This is the turning ring of a pump's shaft seal: it runs at 2,920 rpm against a fixed carbide face, unbroken from 21.5 to 29.2 mm in diameter, in water at 90 °C and up to 16 bar. Measured down from the running face, it slides on a sleeve that is 20 mm in diameter to 5.5 mm and 23 mm below that; a sprung washer pushes up with 40 N at 12 mm, and two opposite driving fingers, 5 mm wide and between 15 and 16.5 mm radius, reach up to 7 mm. When the shaft is set, the sleeve can rise 2.5 mm inside the ring, the whole seal must pass a 34 mm hole, and 6,000 are made a year.

Hard, wet running against carbide calls for silicon carbide, pressed and fired, then ground only where it seals and lapped on the face.

The raised track runs from 21.5 to 27 mm, within the fixed face, and stands 1.5 mm high. Water closes the faces only outside the sleeve's 23 mm step: (27² − 23²)/(27² − 21.5²) = 0.75 of the track's area. With half the pressure acting back between the faces, the contact pressure is about 1.6 × 0.25 + 40/209 = 0.6 MPa.

The lower bore is 23.4 mm and must take the 6.5 mm of step inside it plus the 2.5 mm rise. A depth of exactly 9 mm would leave no clearance, and a fired depth can vary by 0.1 mm, so a fully lifted sleeve could strike the bore's shoulder and press the ring against the fixed face. The bore is therefore 9.5 mm deep, which keeps at least 0.4 mm free. A recess of 26.2 mm at its foot holds an O-ring of 2 mm cord with 20% squeeze.

Two notches 5.2 mm wide run the full height, so they can be pressed in and the fingers slide freely as the face wears. The outside is 32.6 mm, which passes the hole.

CAD program (build123d, mm):

```python
"""Seal face. The turning ring; it slides on the sleeve's step, with a recess for its O-ring and two notches for the driver.

Its foot, on which the washer pushes, is z = 0; the running face is z = 12."""

from build123d import *

STAGE_PITCH = 44
SHEET = 1
VANE_H = 13
BLADE_Z = 16
BLADE_H = 10
HUB_Z, HUB_T = BLADE_Z + BLADE_H, 1.5
SHAFT_FLOAT = STAGE_PITCH - VANE_H - SHEET - HUB_Z - HUB_T  # uncoupled, the shaft lifts so far from where it runs
SEAL_BORE = 21.5
SEAL_CORD = 2
SEAL_GROOVE_W = 2.7
SEAL_FACE_Z, SEAL_RING_D, SEAL_TRACK_D, SEAL_TRACK_H = -24, 32.6, 27, 1.5
FACE_H = 12
SEAL_SLEEVE_Z = -60
BALANCE_D, BALANCE_L = 23, 30.5  # the sleeve's step lets only three quarters of the water's pressure close the faces
FACE_BORE, FACE_RECESS_D = BALANCE_D + 0.4, BALANCE_D + 1.6 * SEAL_CORD
FACE_BORE_PLAY = 0.5  # keeps the lifted sleeve off the bore's shoulder, whose fired depth varies by 0.1
FACE_BORE_L = SEAL_SLEEVE_Z + BALANCE_L + SHAFT_FLOAT - SEAL_FACE_Z + FACE_H + FACE_BORE_PLAY
DRIVER_BORE = 30
FINGER_W = 5
UP = (Align.CENTER, Align.CENTER, Align.MIN)
OUTWARD = (Align.MIN, Align.CENTER, Align.MIN)
CUT = Mode.SUBTRACT


def finger_notches(height):
    """Where two fingers key a carbide ring."""
    with BuildPart() as notches:
        with PolarLocations(DRIVER_BORE / 2 - 0.4, 2):
            Box(FINGER_W, FINGER_W + 0.2, height, align=OUTWARD)
    return notches.part


with BuildPart() as face:
    Cylinder(SEAL_RING_D / 2, FACE_H - SEAL_TRACK_H, align=UP)
    Cylinder(SEAL_TRACK_D / 2, FACE_H, align=UP)
    Hole(SEAL_BORE / 2)
    Cylinder(FACE_BORE / 2, FACE_BORE_L, align=UP, mode=CUT)
    Cylinder(FACE_RECESS_D / 2, SEAL_GROOVE_W, align=UP, mode=CUT)
    add(finger_notches(FACE_H), mode=CUT)

result = face.part
```
